- The live pin of a standard 4 mm male PV plug, on the panel leads of a solar inverter: 16 A continuous, up to 60 V.
- Measure from the seat in the plastic plug body, positive toward the plug's mouth.
- Body: a 4.365 mm hole from 0 to 3 holds the contact. Beyond it a bore at least 8 mm wide runs to the mouth at 26.
- Mate: a sprung socket for a 4 mm pin. Fully plugged, its mouth stands at 4.5 and its floor at 15.8.
- Behind the seat the body is 9.46 mm wide. A plastic collar with a 6.3 mm bore bears on the contact at -1.2 and stops it from backing out.
- Lead: 4 mm² of fine copper strands, joined on before assembly. Allow for the full 100 N cord pull at that joint, in case the cable clamp slips.
- Damp outdoor air, -40 to 65 °C.
- Yearly need: 800,000, four to an inverter.

At 800,000 a year the waste decides the process. Turned from 8.4 mm bar, about three quarters of the metal would become chips. C260 brass is ductile enough to be headed, and tin keeps its surface conducting in damp air.

- **Pin:** 4 mm, as the standard socket needs. It ends at 15, which puts 10.5 mm into the socket and leaves 0.8 mm before its floor. The tip narrows to 2.7 mm to find the fingers.
- **Shank:** 4.4 mm, a press fit of 0.035 mm in the body.
- **Flange:** 8.4 mm across and 1.2 mm thick. It stops the contact at its seat, and the collar bears on 19 mm² of its back. Its metal equals only 4.4 mm of the shank's length, an easy upset.
- **Crimp barrel:** bore 2.8 mm, wall 0.7 mm. The 4 mm² of strands fill 65% of the bore before crimping. The barrel's 7.7 mm² carries 16 / 7.7 = 2.1 A/mm², and a 100 N pull stresses it to 13 MPa.

The model, in FreeCAD:

```python
"""Pin contact."""

import FreeCAD as App
import Part
from FreeCAD import Vector

PIN_D = 4
CONTACT_FLANGE = 1.2
SHANK_LENGTH = 3.2
CRIMP_LENGTH = 5.3
CONTACT_EDGE = 0.2
LENGTH = 15
SHANK_D = 4.4
FLANGE_D = 8.4
CRIMP_D = 4.2
CRIMP_BORE = 2.8


def turned(*profile):
    """A body of revolution about z, from corners (diameter, z)."""
    points = [Vector(d / 2, 0, z) for d, z in profile]
    outline = Part.makePolygon(points + points[:1])
    return Part.Face(outline).revolve(Vector(0, 0, 0), Vector(0, 0, 1), 360)


def contact_profile():
    """(diameter, z) corners. The flange seats at z = 0, with the crimp barrel behind it and the shank before it. The shank's knurl stands 0.1 prouder and is not drawn."""
    back, edge = -CONTACT_FLANGE - CRIMP_LENGTH, CONTACT_EDGE
    rear = [(0, -CONTACT_FLANGE), (CRIMP_BORE, -CONTACT_FLANGE - edge), (CRIMP_BORE, back), (CRIMP_D, back), (CRIMP_D, -CONTACT_FLANGE)]
    flange = [(FLANGE_D - 2 * edge, -CONTACT_FLANGE), (FLANGE_D, edge - CONTACT_FLANGE), (FLANGE_D, -edge), (FLANGE_D - 2 * edge, 0)]
    shank = [(SHANK_D, 0), (SHANK_D, SHANK_LENGTH - (SHANK_D - PIN_D) / 2), (PIN_D, SHANK_LENGTH)]
    tip = [(PIN_D, LENGTH - PIN_D / 3), (PIN_D * 2 / 3, LENGTH), (0, LENGTH)]
    return rear + flange + shank + tip


result = turned(*contact_profile())
Part.show(result)
```
